- Fairs off the rear of a tail boom and the foot of the fin on it, below the rudder.
- Datum: the boom's axis, at the fin's leading edge; x runs aft, y up the fin.
- In front is a fitting that ends flat at x 235: a round pod 58 mm across with a 46 mm bore, and a fin section 36 mm thick. A tube's end lies in the bore at x 215.
- The fin's trailing edge is at x 415 and 3.6 mm thick.
- From x 235 to 325 the fin's skins end above it, at y 42.15. Behind them the rudder's lower end swings above y 43.6.
- Only air loads and handling; rain and sun. It is far behind the balance point, so weight counts.
- 80 a year.

Two shapes have to merge here, a round pod that closes to a point and a flat wedge under the rudder. Printed in nylon powder they are one piece with no joint to fair. Paint protects it from the sun.

The pod shrinks from 29 mm radius at x 235 to 2 at x 415 on a smooth curve. The wedge tapers to the trailing edge and ends at y 42, which leaves the fin's skins 0.15 mm and the rudder 1.6 mm.

A spigot 45.8 across and 15 long centres the heel in the bore and stops 5 mm short of the tube. It is glued.

To save weight the pod's hollow follows its outside with a 2.4 mm wall from x 238 to 395, and the wedge is hollow with 2.4 mm walls. The two hollows meet, and both empty their powder through the spigot.

The heel weighs about 90 g. A plain tapered hollow, no wider than its 42 mm mouth in the spigot and ending at x 360, would leave walls up to 9 mm thick and the pod's end solid, and add about 95 g.

The model, in build123d:

```python
"""Fin heel."""

from build123d import *

EDGE = 1.8
TAIL_FOIL = (0.05, 0.2, 0.44, 0.09)
TAIL_CHORD = 415
FIN_ROOT = 42
SPIGOT = 15
ELBOW_WALL = 2.4
POD_R = 29
POD_JOINT = 235
POD_TAIL = [(POD_JOINT, POD_R), (300, 27.5), (355, 21), (395, 11), (TAIL_CHORD, 2)]
POD_ROOM = [(POD_JOINT + 3, POD_R - ELBOW_WALL), (300, 25.1), (355, 18.5), (395, 8.4)]  # the pod's hollow, a wall's thickness inside POD_TAIL
FIT = 0.1
TAIL_TUBE_D = 50
UP = (Align.CENTER, Align.CENTER, Align.MIN)
AFT, AHEAD = Rot(0, 90, 0), Rot(0, -90, 0)


def along_span(face, y0, y1):
    return Solid.extrude(Plane.XZ.offset(-y0) * face, (0, y1 - y0, 0))


def trailing_wedge(x, end=TAIL_CHORD, wall=0.0):
    front, rear = (EDGE + TAIL_FOIL[3] * (TAIL_CHORD - u) - wall for u in (x, end))
    return Face(Wire.make_polygon([(x, -front), (end, -rear), (end, rear), (x, front)]))


with BuildPart() as heel:
    with BuildSketch():
        with BuildLine():
            Spline(*POD_TAIL, tangents=((1, 0), (1, -0.55)))
            Polyline(POD_TAIL[-1], (TAIL_CHORD, 0), (POD_JOINT, 0), POD_TAIL[0])
        make_face()
    revolve(axis=Axis.X)
    add(along_span(trailing_wedge(POD_JOINT), 0.5, FIN_ROOT))
    with Locations(Pos(POD_JOINT, 0, 0) * AHEAD):
        Cylinder(TAIL_TUBE_D / 2 - 2 - FIT, SPIGOT, align=UP)
    with Locations(Pos(POD_JOINT - SPIGOT, 0, 0) * AFT):
        Cone(TAIL_TUBE_D / 2 - 4, 20.5, SPIGOT + 5, align=UP, mode=Mode.SUBTRACT)  # the hollow's mouth
    with BuildSketch():
        with BuildLine():
            Spline(*POD_ROOM, tangents=((1, 0), (1, -0.36)))
            Polyline(POD_ROOM[-1], (POD_ROOM[-1][0], 0), (POD_ROOM[0][0], 0), POD_ROOM[0])
        make_face()
    revolve(axis=Axis.X, mode=Mode.SUBTRACT)
    add(along_span(trailing_wedge(POD_JOINT + ELBOW_WALL, TAIL_CHORD - 35, ELBOW_WALL), 3, FIN_ROOT - ELBOW_WALL), mode=Mode.SUBTRACT)

result = heel.part
```
